A lifting fork on a toy robot has two parallel arms. This part joins them near the pivot and ends the upward swing by striking a fixed roof. Make 10,000 a year.

Datum: midway between the arms, at the centre of their slots; distances in mm along the slots' plane.
- The arms are 4 thick, with inner faces 26 apart. Each slot is 10 long, narrowed by ribs from 2.6 to 2.3.
- At the top of the swing, the roof's surface is met 15.2 behind the datum, with the slots' plane at 72 degrees to it. The roof is 18.8 wide.
- The motor pushes there with 17 N.
- One arm is already on its shaft when this part goes in; the other follows from the side.
- Indoors, without glue.

The slots take a 2.5 mm sheet, and the blow comes nearly edge-on, the way a sheet is stiffest. Laser-cut plywood therefore serves as both tie and stop.

The body is 26 mm wide, so its sides set the gap between the arms. It reaches 15.2 mm back from the slots to meet the roof, and 8 mm forward. The rear edge is straight and wider than the roof, so the blow spreads over the full 18.8 mm. Even on a tenth of the sheet's thickness that is 17 / (18.8 x 0.25) = 3.6 MPa.

A tab on each side, 10 mm wide and 4 mm long, passes through an arm and ends flush. The tabs point straight sideways, with 0.4 mm off their corners, so the second arm can be pressed on over them.

The part in build123d (millimetres):

```python
"""Fork tie. Origin between its tabs, on the lower face: the slots' centre is half the sheet, 1.25 mm, above it.

x runs across the arms, y forward. Its rear edge is the fork's upper stop, across the roof's whole width.
"""

from math import cos, radians, sin
from build123d import *

THIN = 2.5                  # birch modelling ply: this part, the roof, and a washer inside each arm
THICK = 4                   # the arms
LEAD_IN = 0.4               # on the corners of tabs
FLAT_FROM = 10.5
PIVOT_H = 11.7
LID_H = 23
FORK_W = 2 * (FLAT_FROM + THIN + THICK)
ARM_DROP, ARM_W, ARM_KNEE = 18, 12.5, (14.5, 9.3)
TIE_ALONG, TIE_FRONT, TIE_TAB = 21.5, 8, 10
FORK_RANGE = [-1, 126]      # the fork's swing in degrees; at the upper end this part meets the roof


def rounded_outline(*corners):
    """A closed outline through (x, y) or (x, y, radius)."""
    with BuildSketch(mode=Mode.PRIVATE) as outline:
        with BuildLine():
            Polyline(*(c[:2] for c in corners), close=True)
        make_face()
        for x, y, radius in (c for c in corners if len(c) == 3):
            fillet(outline.vertices().sort_by_distance((x, y, 0))[0], radius)
    face = outline.face()
    return face if face.normal_at().Z > 0 else -face


def tab(width, length):
    """A tab that stands on the origin and points along +y, with its lead-in."""
    w = width / 2
    return rounded_outline((-w, 0), (w, 0), (w, length - LEAD_IN), (w - LEAD_IN, length),
                           (LEAD_IN - w, length), (-w, length - LEAD_IN))


def along(start, length, angle):
    """The point at a length and an angle from start."""
    return start[0] + length * cos(radians(angle)), start[1] + length * sin(radians(angle))


def turned(point, angle):
    """The point, turned about the origin."""
    return along(along((0, 0), point[0], angle), point[1], angle + 90)


TIE_AT = along(along(ARM_KNEE, ARM_W / 2, -90 - ARM_DROP), TIE_ALONG, -ARM_DROP)
TIE_RAISED = along(turned(TIE_AT, FORK_RANGE[1]), THIN / 2, FORK_RANGE[1] - ARM_DROP + 90)
TIE_REAR = (TIE_RAISED[1] - (LID_H + THIN - PIVOT_H)) / sin(radians(FORK_RANGE[1] - ARM_DROP))

span = FORK_W - 2 * THICK
with BuildPart() as tie:
    with BuildSketch():
        with Locations((0, -TIE_REAR)):
            Rectangle(span, TIE_REAR + TIE_FRONT, align=(Align.CENTER, Align.MIN))
        with PolarLocations(span / 2, 2):
            add(tab(TIE_TAB, THICK), rotation=-90)
    extrude(amount=THIN)

result = tie.part
```
